- Holds the left side of a small pilot's camera in a metal cheek and lets its angle be set by hand.
- Datum: x to the nose, y left from the camera's middle plane, z up from the ground.
- Camera: side face at y = 9.5, with two M2 threads 6.3 mm apart. It turns about the upper one, at (60.7, 25.5). Screws are 8 mm long; threads are 3.5 mm deep.
- Tilt: level to 45 degrees up, with a stop at each end. At level the second screw is straight below the first.
- Cheek: from y = 11 to 16.8, with a six-sided window whose (x, z) corners are (54, 29.3), (54, 26.3), (58.8, 16.9), (76, 16.9), (76, 22) and (70.5, 29.3), rounded in that order by 1.6, 3, 3, 1.6, 3 and 3 mm. Its inner edge has a 1.2 mm, 45 degree chamfer. The cheek is pushed toward the camera before it is screwed down.
- Load: half of a 7 g camera, plus the screws' clamping.
- 400 a year.

The insert has to centre itself in the cheek although printed sizes scatter. I give it a 45 degree shoulder that meets the window's chamfer. Pushing the cheek inward closes all the play there. The plug beyond the shoulder is 0.25 mm smaller than the window all round and never touches.

Nylon printed from powder suits the odd outline and 400 a year, and it grips the camera without marking it.

The body runs from the camera's face at y = 9.5 to y = 15. Through that 5.5 mm an M2 x 8 screw reaches 2.5 mm into the camera, short of the thread's end.

The upper screw has a 2.4 mm hole. The lower one runs in a curved slot of the same width, at 6.3 mm radius. The slot's ends allow for the screw's 0.2 mm of play a side, so the camera stops at 0 and 45 degrees. Tightening the screws clamps any angle between. One more slot, 1.5 mm deep, leads on from the curved one's upper end. It doesn't run through, so the lower screw still meets its stop. The face round the pivot hole stays whole, and the upper screw's 3.8 mm head bears all round, on 6.8 mm². A second blind slot, 1.8 mm wide and close above that hole, would leave it only 3.1 mm², all on its lower side, and the head would tip when it is tightened.

The part in build123d (millimetres):

```python
"""Left insert."""

import math
from build123d import *

CAMERA_W = 19
PIVOT, SCREW_PITCH, TILT, TILT_RANGE = (60.7, 25.5), 6.3, 25, (0, 45)
CHEEK_IN = 11
CHEEK_WINDOW = [(54, 29.3, 1.6), (54, 26.3, 3), (58.8, 16.9, 3), (76, 16.9, 1.6), (76, 22, 3), (70.5, 29.3, 3)]
INSERT_FACE, INSERT_HOLE, INSERT_PLAY = 15, 2.4, 0.25
INSERT_SEAT = 1.2                           # a 45 degree seat round the window: pushing the cheeks together takes up the print's scatter
SLOT_END, BLIND_SLOT = [(66.9, 21.4), (68.5, 22.2)], 1.5      # clear of the upper screw's head, which needs its whole seat


def outline(corners):
    """A closed outline through (x, y, radius) corners, each rounded by its own radius."""
    ends = []
    for before, here, after in zip(corners[-1:] + corners[:-1], corners, corners[1:] + corners[:1]):
        p, r = Vector(here[:2]), here[2]
        a, b = (Vector(before[:2]) - p).normalized(), (Vector(after[:2]) - p).normalized()
        half = math.radians(a.get_angle(b)) / 2
        ends.append((p + a * (r / math.tan(half)), p + (a + b).normalized() * (r / math.sin(half) - r), p + b * (r / math.tan(half))) if r else (p, p, p))
    edges = []
    for (start, middle, end), following in zip(ends, ends[1:] + ends[:1]):
        if (end - start).length > 1e-6:
            edges.append(Edge.make_three_point_arc(start, middle, end))
        edges.append(Edge.make_line(end, following[0]))
    face = Face(Wire(edges))
    return face if face.normal_at().Z > 0 else -face


def beside(y):
    """The sketch plane at y: its own x is the piece's x, its own y the piece's z; it faces -y."""
    return Plane.XZ.offset(-y)


def lock_screw(tilt):
    """Where the camera's lower screw stands at that tilt, in (x, z)."""
    return PIVOT[0] + SCREW_PITCH * math.sin(math.radians(tilt)), PIVOT[1] - SCREW_PITCH * math.cos(math.radians(tilt))


side = 1

play = math.degrees((INSERT_HOLE - 2) / 2 / SCREW_PITCH)
with BuildSketch() as slots:
    with Locations(PIVOT):
        Circle(INSERT_HOLE / 2)
    SlotArc(Edge.make_three_point_arc(*[lock_screw(t) for t in (TILT_RANGE[0] + play, TILT, TILT_RANGE[1] - play)]), INSERT_HOLE)
with BuildSketch() as blind:            # it doesn't run through, so that the lower screw meets its stop
    SlotArc(Edge.make_three_point_arc(lock_screw(TILT_RANGE[1] - 2 * play), *SLOT_END), INSERT_HOLE - 0.2)
with BuildPart() as body:
    with BuildSketch(beside(CHEEK_IN + INSERT_SEAT + INSERT_PLAY)):
        add(outline(CHEEK_WINDOW))
        offset(amount=INSERT_SEAT)
    extrude(amount=CHEEK_IN + INSERT_SEAT + INSERT_PLAY - CAMERA_W / 2)
    chamfer(body.faces().sort_by(Axis.Y)[-1].edges(), INSERT_SEAT + INSERT_PLAY)
    extrude(body.faces().sort_by(Axis.Y)[-1], amount=INSERT_FACE - CHEEK_IN - INSERT_SEAT - INSERT_PLAY)
    for shape, depth in ((slots, INSERT_FACE), (blind, BLIND_SLOT)):
        with BuildSketch(beside(INSERT_FACE)):
            add(shape.sketch)
        extrude(amount=depth, mode=Mode.SUBTRACT)
    if side < 0:
        mirror(about=Plane.XZ, mode=Mode.REPLACE)

result = body.part
```
